A free hinge on the inner side of a leg brace's knee is tied to the thigh shell above and the shank shell below. Please design the tie; one design should serve both places, 300 a year.

Take the hinge's pivot as datum. Each hinge half has a seat 14.04 mm wide and 5 mm deep, from 25.4 to 50 mm out, with two countersunk M4 screws at 33 and 44 mm. Just past the seat the shell's surface turns by 20°: away from the leg above the knee, toward it below. Each shell has two M3 inserts on the middle line, 27 and 44 mm beyond the turn. The tie is bedded in resin while the hinge is lined up with the joint on the other side, so its M3 screws need room to shift.

The opposite joint carries the knee's moments; this side only keeps the pivots in line. Sweat reaches it, and weight counts.

With no knee moment to carry, low mass and freedom from rust decide the material: titanium grade 2, 5 mm thick, laser-cut, with one 20° bend of R14.

The head is 14 mm wide, with its edges ground to fit the seat with 0.04 mm of play. It runs straight for 24.3 mm, just past the seat's mouth, before the bend begins. Two M4 threads, 7 and 18 mm from its end, take the hinge's screws.

The section is symmetrical and the holes go right through. The same bar therefore bends outward above the knee and, turned over, inward below it.

The tail is 51 mm long and tapers to 10 mm. Its two holes are 4 mm for M3 screws, which gives 0.5 mm of shift each way while the pivots are lined up and the resin sets.

CAD program (CadQuery, mm):

```python
"""Inner bar, as it lies above the knee. The origin is at its head's end, 26 mm from the hinge's pivot; y runs away from the pivot, z away from the leg."""

from math import cos, radians, sin
import cadquery as cq

BAR_T = 6
BAR_BEND_R = 14
BAR_END_R = 3.5
BAR_HOLES = (7, 18)
INNER_W, INNER_T = 14, 5  # the free hinge's bars carry no moment
BAR_TIP_W = 10
INNER_HEAD, INNER_BEND, INNER_TAIL, INNER_SCREWS, INNER_HOLE_D = 24.3, 20, 51, (27, 44), 4
RUN_OUT = 3


def bar_point(z, bend, run=0):
    """A point of the bar from the side, so far over its underside: at that angle of the bend, and so far straight on."""
    centre, a = INNER_T + BAR_BEND_R, radians(bend)
    return (INNER_HEAD + (centre - z) * sin(a) + run * cos(a), centre - (centre - z) * cos(a) + run * sin(a))


def tail_plane():
    """Where the bar's last run begins: y along it, z = 0 on its underside."""
    a = radians(INNER_BEND)
    return cq.Plane(origin=(0, *bar_point(0, INNER_BEND)), xDir=(1, 0, 0), normal=(0, -sin(a), cos(a)))


def tail_outline():
    """In the frame of the bar's last run; it tapers there."""
    half, tip, start = INNER_W / 2, BAR_TIP_W / 2, -6 * INNER_W
    return (
        cq.Sketch()
        .polygon([(half, start), (half, BAR_T), (tip, INNER_TAIL), (-tip, INNER_TAIL), (-half, BAR_T), (-half, start), (half, start)])
        .vertices(">Y")
        .fillet(BAR_END_R)
    )


def make_inner_bar():
    """Bent, cut to its outline, and tapped for its seat's screws."""
    end = INNER_TAIL + 2 * RUN_OUT
    strip = (
        cq.Workplane("YZ")
        .moveTo(0, 0)
        .lineTo(*bar_point(0, 0))
        .threePointArc(bar_point(0, INNER_BEND / 2), bar_point(0, INNER_BEND))
        .lineTo(*bar_point(0, INNER_BEND, end))
        .lineTo(*bar_point(INNER_T, INNER_BEND, end))
        .lineTo(*bar_point(INNER_T, INNER_BEND))
        .threePointArc(bar_point(INNER_T, INNER_BEND / 2), bar_point(INNER_T, 0))
        .lineTo(0, INNER_T)
        .close()
        .extrude(INNER_W / 2, both=True)
        .edges("|Z")
        .fillet(BAR_END_R)
    )
    tail = cq.Workplane(tail_plane()).placeSketch(tail_outline()).extrude(6 * INNER_W, both=True)
    head_holes = cq.Workplane("XY").pushPoints([(0, y) for y in BAR_HOLES]).circle(2).extrude(BAR_T)  # M4
    tail_holes = cq.Workplane(tail_plane()).pushPoints([(0, y) for y in INNER_SCREWS]).circle(INNER_HOLE_D / 2).extrude(INNER_T)
    return strip.intersect(tail, clean=True).cut(head_holes).cut(tail_holes)


result = make_inner_bar()
```
